At the port end of a drone's wing, the tip bends upward and stops. The winglet continues it to cut drag and steady the aircraft in yaw.

Datum: y aft from the wing root's leading edge; height from the tip's end face.

- End face: an aerofoil from y 278 to 411, 14 thick, facing upward and tilted 5° outward.
- The face has a slot from y 299.9 to 345.1, 14.2 deep. It runs from 1.6 outboard to 3.6 inboard of the chord plane.
- At least 0.019 m² of side area, swept back, with no step at the joint.
- Side load in a gust: 10 N, about 100 up.
- It sits at the end of a long wing, so every gram counts.
- Sun, rain and handling. 40 a year.

A tapered, swept aerofoil with a hollow inside calls for a mould or for powder. At 40 a year, sintered PA12 wins, then filler, sanding and paint.

The blade rises 236 mm. Its chord falls from 133 mm at the foot to 23 mm at the top, and the leading edge sweeps back throughout. That gives 0.022 m² of side area. The foot repeats the tip's end section, so the surfaces run on without a step.

Most of the blade is hollow, with walls of about 1.1 mm at its thickest. The thin top 44 mm is solid. Two 4.5 mm holes in the foot let the loose powder out, and the joint hides them.

A tongue 45 × 5 mm reaches 14 mm into the slot and is glued there. The gust's 1 N m bends it to about 5 MPa. The tongue also sets the winglet's position and angle.

The model, in FreeCAD:

```python
"""Port winglet. x runs outboard from the wing tip's inner end, y as in the brief, z up from the wing's chord plane; the foot's chord line is at x 439, z 88."""

import math
import FreeCAD as App
import Part
from FreeCAD import Vector

X = Vector(1, 0, 0)
Y = Vector(0, 1, 0)
Z = Vector(0, 0, 1)
TIP = (90, 300, 39, 6, 2.4)
WINGLET_ROWS = (  # x, z, cant, leading edge, chord, thickness, camber
    (439, 88, 85, 278, 133, 14, 1), (445, 158, 85, 310, 110, 12, 1), (451, 228, 85, 343, 87, 10, 0.5), (456, 280, 85, 368, 69, 8, 0.5),
    (458, 302, 85, 381, 59, 7, 0), (459, 316, 85, 397, 45, 5, 0), (459.5, 324, 85, 420, 23, 2.5, 0))


def faired(rows, share):
    """The row at that share of the body's length, on curves that never overshoot the given rows."""
    steps = [math.hypot(b[0] - a[0], max(abs(v - u) for u, v in zip(a[1:4], b[1:4]))) for a, b in zip(rows, rows[1:])]
    rates = [[(v - u) / h for u, v in zip(a, b)] for a, b, h in zip(rows, rows[1:], steps)]
    slopes = [rates[0], *([2 * p * q / (p + q) if p * q > 0 else 0 for p, q in zip(a, b)] for a, b in zip(rates, rates[1:])), rates[-1]]
    s, k = share * sum(steps), 0
    while k < len(steps) - 1 and s > steps[k]:
        s, k = s - steps[k], k + 1
    t, h = s / steps[k], steps[k]
    return [(1 + 2 * t) * (1 - t) ** 2 * a + t * (1 - t) ** 2 * h * p + t * t * (3 - 2 * t) * b + t * t * (t - 1) * h * q
            for a, b, p, q in zip(rows[k], rows[k + 1], slopes[k], slopes[k + 1])]


def foil_point(section, s):
    """A point of a NACA four-digit section; s runs from -1 (lower trailing edge) through 0 (nose) to 1 (upper)."""
    lead, chord, thick, camber, trail = section
    u = s * s
    half = 5 * thick * (0.2969 * abs(s) - 0.126 * u - 0.3516 * u ** 2 + 0.2843 * u ** 3 - 0.1036 * u ** 4) + trail * u / 2
    mean = camber * (1 - ((u - 0.4) / (0.4 if u < 0.4 else 0.6)) ** 2)
    return Vector(0, lead + u * chord, mean + math.copysign(half, s))


def spline(points, first, last):
    """A cubic spline through the points, one unit of parameter apart, with these end derivatives."""
    start, end = points[0] + first * (1 / 3), points[-1] - last * (1 / 3)
    inner = [p * 12 for p in points[1:-1]]
    inner[0] = inner[0] - start * 3
    inner[-1] = inner[-1] - end * 3
    diagonal = [7.0] + [8.0] * (len(inner) - 2) + [7.0]
    for k in range(1, len(inner)):
        f = 2 / diagonal[k - 1]
        diagonal[k] -= 2 * f
        inner[k] = inner[k] - inner[k - 1] * f
    inner[-1] = inner[-1] * (1 / diagonal[-1])
    for k in reversed(range(len(inner) - 1)):
        inner[k] = (inner[k] - inner[k + 1] * 2) * (1 / diagonal[k])
    poles = [points[0], start, *inner, end, points[-1]]
    mults = [4] + [1] * (len(points) - 2) + [4]
    curve = Part.BSplineCurve()
    curve.buildFromPolesMultsKnots(poles, mults, [float(k) for k in range(len(points))], False, 3)
    return curve


def foil_edge(section, side):
    step = side / 14
    points = [foil_point(section, k * step) for k in range(15)]
    ways = [(foil_point(section, (k + 0.01) * step) - foil_point(section, (k - 0.01) * step)) * 50 for k in (0, 14)]
    return spline(points, Z * ways[0].z, ways[1]).toShape()


def foil(section):
    upper, lower = (foil_edge(section, side) for side in (1, -1))
    trailing = Part.LineSegment(foil_point(section, 1), foil_point(section, -1)).toShape()
    return Part.Wire([upper, trailing, lower])


def tip_station(row):
    return App.Placement(Vector(row[0], 0, row[1]), App.Rotation(Y, -row[2]))


def tip_section(row):
    return (*row[3:], TIP[4] - 0.8 * row[0] / WINGLET_ROWS[0][0])


def loft(wires):
    return Part.makeLoft(wires, True, False, False, 8)


def tip_body(rows):
    rows = [faired(rows, k / 23) for k in range(24)]
    return loft([foil(tip_section(r)).transformed(tip_station(r).toMatrix()) for r in rows])


WINGLET_TONGUE = (-14, 2, 300, 345, -1.5, 3.5)


def make_winglet():
    base, rooms = tip_station(WINGLET_ROWS[0]), []
    for k, r in enumerate(WINGLET_ROWS[:4]):
        place = tip_station(r) * App.Placement(Vector(3 * (k == 0), 0, 0), App.Rotation())
        rooms.append(foil((r[3] + 2.5, r[4] * 0.87, r[5] - 2.2, r[6], 1)).transformed(place.toMatrix()))
    winglet = tip_body(WINGLET_ROWS).cut(loft(rooms))
    x0, x1, y0, y1, z0, z1 = WINGLET_TONGUE
    tongue = Part.makeBox(x1 - x0, y1 - y0, z1 - z0, Vector(x0, y0, z0))
    winglet = winglet.fuse(tongue.transformed(base.toMatrix())).removeSplitter()
    for y in (293, 353):  # lets the powder out
        bore = Part.makeCylinder(4.5 / 2, 9, Vector(-1, y, 1), X)
        winglet = winglet.cut(bore.transformed(base.toMatrix()))
    return winglet


result = make_winglet()
Part.show(result)
```
